- A rubber track on a 370 kg mower needs wheels to carry the machine along its lower run; this is one of them.
- Datum: the wheel's axis and middle plane.
- Track: running surface 70 mm below the axis. Its two rows of guide lugs leave 41 mm between them.
- Bearings: two sealed ball bearings, 20 x 47 x 14 mm, with their inner faces 4 mm either side of the middle. The outer rings turn with the wheel.
- An axle collar, 26 mm in diameter, lies between the bearings. Outside them, two sleeves, 27 mm in diameter, hold the inner rings against it.
- Frame: a channel with legs 110 mm apart inside and its roof 81 mm above the axis.
- Load: 2.5 kN radial on a 30-degree side slope, plus side pushes from the guide lugs.
- Mud, stones and water.
- 900 a year.

Turning 900 wheels from solid would waste nearly half the metal, so I sand-cast them in ductile iron, which also takes knocks from stones. Everything but the pockets is then turned.

The wheel is 140 mm in diameter and 36 mm wide, which leaves 2.5 mm to the guide lugs on each side. A 12 mm rim, a 10 mm web and a hub with 9 mm round the bearings keep the walls similar for casting. The radial load doesn't set them: 2.5 kN on 10 x 65 mm of web at the hub is 4 MPa. The pockets have 3 degrees of draft and 5 mm fillets, and stay as cast.

Each face has a seat 14 mm deep, bored 0.02 mm under the bearing's 47 mm, because a loose ring would creep when it turns. An 8 mm shoulder between the seats places both bearings and clears the axle's collar.

The model, in CadQuery:

```python
"""Road wheel."""

import math
import cadquery as cq

B6204 = (20, 28.6, 47, 14)
BEARING_GRIP = 0.02  # seats of outer rings that turn are so much tight (N7); shoulder and sleeve shut each bearing in
DRAFT, CAST_FILLET = 3, 5  # of the pockets that stay as cast
ROAD_WHEEL_D = 140
WHEEL_W = 36
WHEEL_RIM, WHEEL_WEB, WHEEL_BOSS = 12, 10, 9  # walls of the castings


def turn(section):
    """A body of revolution about z through (r, z) corners."""
    return cq.Workplane("XZ").polyline(section).close().revolve(360, (0, 0, 0), (0, 1, 0))


def pocket(hub, rim, face, floor):
    """A cast ring-shaped pocket between two radii, with its draft and fillets. It runs on past the face, through the stock."""
    slope = math.tan(math.radians(DRAFT))
    past, lean = 6, (face - floor) * slope
    section = [(hub - past * slope, face + past), (hub + lean, floor), (rim - lean, floor), (rim + past * slope, face + past)]
    return turn(section).faces("<Z").edges().fillet(CAST_FILLET)


d = ROAD_WHEEL_D
width = WHEEL_W
bearing = B6204

seat, deep, half, r = (bearing[2] - BEARING_GRIP) / 2, bearing[3], width / 2, d / 2
side = [(seat - 3, half - deep), (seat, half - deep), (seat, half - 0.5), (seat + 0.5, half), (r - 2, half), (r, half - 2)]
wheel_pocket = pocket(bearing[2] / 2 + WHEEL_BOSS, r - WHEEL_RIM, half, WHEEL_WEB / 2)

result = (
    turn(side + [(a, -b) for a, b in side[::-1]])
    .cut(wheel_pocket)
    .cut(wheel_pocket.mirror("XY"))
)
```
